- The moving part of a self-closing valve, used in four hose sockets and two pump outlets of a cooling unit: 3,000 a year.
- Datum: the edge where the 24 mm seat bore meets its 45° cone; plus is toward the hose or pump, mm.
- Behind the cone lies a chamber 37 across. Flow up to 112 l/min of water or glycol mix; closing pressure up to 10 bar from behind.
- Guide bush: bore 5, from -38 to -26. Its front face is also the stop at 9 of travel.
- Return spring on the bush's face, 19 long when shut; 13 or 10.4 outside, 10.8 or 9 inside.
- A hose's centre post pushes in to +2. At a pump, nothing may pass +11.
- It carries a rubber ring that seals on the cone.

Flow and thrust pull against each other here: a large head seals easily but chokes the chamber. A 28 mm head leaves 459 mm² around it. The 5 mm nose leaves 433 mm² in the seat bore, which is 4.3 m/s at 112 l/min.

The poppet is turned from 316 bar in one piece, 49.5 mm long. At 10 bar about 490 N, over the 25 mm sealing circle, presses it shut. A narrow 45° metal land at the head's rim takes that on the seat, so the rubber is not crushed. The rubber sits in a groove just in front, 2 mm wide with a 20 mm root.

The stem is 4.85 mm thick, 0.15 mm under the bush's bore, and long enough to fill the whole 12 mm bush at both ends of travel. An 8 mm shank centres the 10.4 mm spring, and its step meets the bush after 9 mm. The 13 mm spring has 1.4 mm of play all round the shank. Pushed that far aside, its wire lies 6.8 mm from the axis on one side, past the 6.5 mm edge of the bush's face, and the spring can slip off and hinder closing. That spring must change: 1 mm wire, 11 mm outside and 9 mm inside, has only 0.5 mm of play and stays on the face. With 5.2 active coils in place of 4.5 it is as stiff as before, and it closes to about 7 mm, where full travel leaves 10 mm.

The nose ends at +10.5. A post at +2 therefore opens the valve by 8.5 mm and never drives it onto its stop, and the nose also stays inside the pump's limit.

The model, in CadQuery:

```python
"""Poppet, nose up along z. The brief's datum, the seat's edge, is at z = 41 (SEAT_Z)."""

import cadquery as cq

MOUTH_END = 43
SEAT_D = 24
SEAT_Z = 41
POPPET_TRAVEL = 9
STUB_NOSE = 14
SPIDER_HUB = 13
GUIDE_D = 5
BUSH_L = 12
SPRING_Z = STUB_NOSE + 1
HEAD_D = 28
HEAD_Z = 34
RIM_Z = 36.5
SHANK_D = 8
POPPET_GROOVE = (20, 39.3, 41.3)


def groove(r, d, low, high):
    return [(r, low), (d / 2, low), (d / 2, high), (r, high)]


GUIDE_R, GUIDE_END, SHANK_Z = GUIDE_D / 2 - 0.075, SPRING_Z - BUSH_L - 1, SPRING_Z + POPPET_TRAVEL
LIP_R, NOSE_R, NOSE_END = SEAT_D / 2 - 0.2, 2.5, MOUTH_END + POPPET_TRAVEL - 0.5
POPPET_SECTION = [(0, GUIDE_END), (GUIDE_R - 0.5, GUIDE_END), (GUIDE_R, GUIDE_END + 0.5), (GUIDE_R, SHANK_Z), (SHANK_D / 2, SHANK_Z), (SHANK_D / 2, HEAD_Z),
                  (SPIDER_HUB / 2 + 0.5, HEAD_Z), (HEAD_D / 2, RIM_Z), (HEAD_D / 2, SEAT_Z - (HEAD_D - SEAT_D) / 2), (SEAT_D / 2 + SEAT_Z - POPPET_GROOVE[1], POPPET_GROOVE[1]),
                  *groove(LIP_R, *POPPET_GROOVE)[1:], (LIP_R, SEAT_Z + 1), (NOSE_R, MOUTH_END + 2.5), (NOSE_R, NOSE_END - 0.5), (NOSE_R - 0.5, NOSE_END), (0, NOSE_END)]
half_section = POPPET_SECTION

piece = cq.Workplane("XZ").polyline(half_section).close().revolve(360, (0, 0, 0), (0, 1, 0))

result = piece
```
